A countershaft in a robot's belt drive runs in two 6200 ball bearings (10 × 30 × 9 mm), in one housing bored Ø30. This part keeps their outer rings apart.

- The gap between the bearings is 19 mm. A separate spacer, Ø14 and also 19 mm long, holds the inner rings and turns with the shaft.
- The lower bearing rests on a housing lip bored Ø26; a circlip closes the stack from above.
- Touch the outer rings only.
- The belts pull across the shaft, so only light axial force arrives here.
- It must slide into the housing by hand, after the lower bearing.
- Grease, indoor temperatures. 1,000 a year.

Both bearings must sit square and the same distance apart as their inner rings, so the one size that counts is the length: 19 mm, with parallel ends. A plain ring turned from 6061-T6 tube gives that, faced at both ends.

The outside is Ø29.8, 0.1 mm clear of the Ø30 bore all round, so it slides in and leaves the centring to the bearings. The bore is Ø26, like the housing's lip, so the lower outer ring is held on the same band from both sides. It also stays 6 mm clear of the Ø14 spacer that turns inside.

That leaves a 1.9 mm wall, ample for light axial force. All four edges have 0.3 mm chamfers, which keep burrs off the bearing faces and help the ring into the housing.

The model, in CadQuery:

```python
"""Outer spacer."""

import cadquery as cq

COUNTER_BEARING = 30
BEARING_GAP = 19
BEARING_LIP = 26

result = (
    cq.Workplane("XY")
    .circle((COUNTER_BEARING - 0.2) / 2)
    .circle(BEARING_LIP / 2)
    .extrude(BEARING_GAP)
    .edges("%CIRCLE")
    .chamfer(0.3)
)
```
